A printed nylon battery chassis hangs between two aluminium rails in each end of a drone; this part carries its right side. Datum is the axis of the right rail, a 20 mm tube along x, at the face of the fitting where it starts.

The chassis wall stands 13.2 mm inboard and is 2.5 mm thick, from x = 91 on 4 mm. At rail height it has a 12.3 mm round hole at x = 18 and slots, 12.3 mm high, 14.5 long and 2.5 deep, at x = 107 and 207. The part also holds the end of the side panel by one M3 screw, at x = 232.5, 16.5 mm outboard and 24 mm below the rail; the panel's face there is turned 15° forwards. A hard landing puts 400 N on the part. Temperature may swing by 40 K. Ten a year.

Rail, chassis and panel sit at three depths and one odd angle, so I print the link in PA12 in one piece. A 2.5 mm strip, 22 mm high, lies flat on the chassis wall and is bonded to it.

Three 12 mm pegs enter the wall. The first locates in the round hole; the other two lie in slots, which take up the prints' scatter in length. All three carry downwards. Even one alone would see only 400 / 113 = 3.5 MPa in shear.

Three closed eyes with a 20.4 mm bore run on the rail. The first, 36 mm long, butts on the fitting and is bonded. The others, 24 mm long, slide, because nylon grows about 0.6 mm more than the aluminium over that length and swing. Closed eyes can't spring off, but the rail has to be threaded through them.

An 8 mm post, square to the panel's face, takes an M3 insert. The strip is deepened locally to carry it.

The part in FreeCAD (millimetres):

```python
"""Right hanger, in the drone's axes: the datum on the right rail lies at x = 298, y = -106, z = 702."""

from math import asin, cos, sin
import FreeCAD as App
import Part
from FreeCAD import Vector

DECK = 702  # height of the rails' axes
STATION = 252
TRUSS_Y = 106  # from the drone's middle to each rail's axis
LEAD_IN = 0.5
WALL = 2.5  # printed shells
STRUT_D = 20
PRINT_BOND = 0.4  # where a printed piece is bonded round a tube
TEE_L = 46
PANEL_T = 1.9
PANEL_CROWN = 194
PANEL_R = 2060
END_SCREW_X, END_SCREW_Z, END_POST_D, END_TAB_W = 531, 678, 8, 12  # the panel's end screw, its post, and the width of the strip's deeper part
CASE_Y = 89.5
WELL_PLAY = 0.8
FIXED_EYE_L, SLIDING_EYE_L, SLIDING_EYES, HANGER_H, HANGER_PEG_D = 36, 24, (405, 505), 22, 12
PEG_PLAY = 0.3
PANEL_AXIS_Y = PANEL_CROWN - PANEL_R
WELL_Y = CASE_Y + WELL_PLAY
BOTH = (1, -1)
FORE = Vector(1, 0, 0)
RIGHT = Vector(0, -1, 0)


def rod(point, way, d, length):
    """A round boss from point along way."""
    return Part.makeCylinder(d / 2, length, point, way)


def socket(point, way, d, depth):
    """A hole with a lead-in at both ends."""
    tools = [rod(point, way, d, depth)]
    for mouth, into in ((point, way), (point + way * depth, way * -1)):
        tools.append(Part.makeCone(d / 2 + LEAD_IN, d / 2, LEAD_IN, mouth, into))
    return tools


def block(xs, ys, zs):
    """A box between two x, two y and two z."""
    sizes = [b - a for a, b in (xs, ys, zs)]
    return Part.makeBox(*sizes, Vector(xs[0], ys[0], zs[0]))


def about(middle, size):
    return middle - size / 2, middle + size / 2


def on_panel(turn, z):
    """A place on the outer face, and the face's normal there."""
    return (PANEL_R * sin(turn), PANEL_AXIS_Y + PANEL_R * cos(turn), z), (sin(turn), cos(turn), 0)


def end_screws():
    return [on_panel(asin(s * END_SCREW_X / PANEL_R), END_SCREW_Z) for s in BOTH]


def end_posts():
    """Where the hangers' posts meet the panels' inner faces, and the way out there."""
    (x, y, z), (nx, ny, nz) = end_screws()[0]
    return [(Vector(x - PANEL_T * nx, s * (y - PANEL_T * ny), z), Vector(nx, s * ny, nz)) for s in BOTH]


EYES = [(STATION + TEE_L, STATION + TEE_L + FIXED_EYE_L), *[about(x, SLIDING_EYE_L) for x in SLIDING_EYES]]


def make_left_hanger():
    # Pegged and bonded to the chassis, it carries it on a rail by three closed eyes: the first butts on the fitting and is bonded,
    # and the others slide as the nylon grows. Its post holds the side panel's end
    inner, (point, normal) = WELL_Y + WALL, end_posts()[0]
    root = point - normal * ((point.y - inner) / normal.y)
    inward = normal * -1
    strip = block((EYES[0][0], root.x), (inner, inner + WALL), about(DECK, HANGER_H))
    bosses = [
        block(about(root.x, END_TAB_W), (inner, inner + WALL), (root.z - END_TAB_W / 2, DECK + HANGER_H / 2)),
        rod(point, inward, END_POST_D, (root - point).Length - WALL / 2),
    ]
    holes = [rod(point, inward, 4, 9)]
    for start, end in EYES:
        centre = Vector(start, TRUSS_Y, DECK)
        eye = rod(centre, FORE, STRUT_D + PRINT_BOND + 2 * WALL, end - start)
        eye.rotate(centre, FORE, 90)  # keeps the seam inside the block
        bosses += [
            block((start, end), (inner, TRUSS_Y), about(DECK, HANGER_H)),
            eye,
            rod(Vector((start + end) / 2, inner, DECK), RIGHT, HANGER_PEG_D, WALL - PEG_PLAY),
        ]
        holes += socket(centre, FORE, STRUT_D + PRINT_BOND, end - start)
    hanger = strip.fuse(bosses).removeSplitter()
    for hole in holes:
        hanger = hanger.cut(hole)
    return hanger


result = make_left_hanger().mirror(Vector(0, 0, 0), Vector(0, 1, 0))
Part.show(result)
```
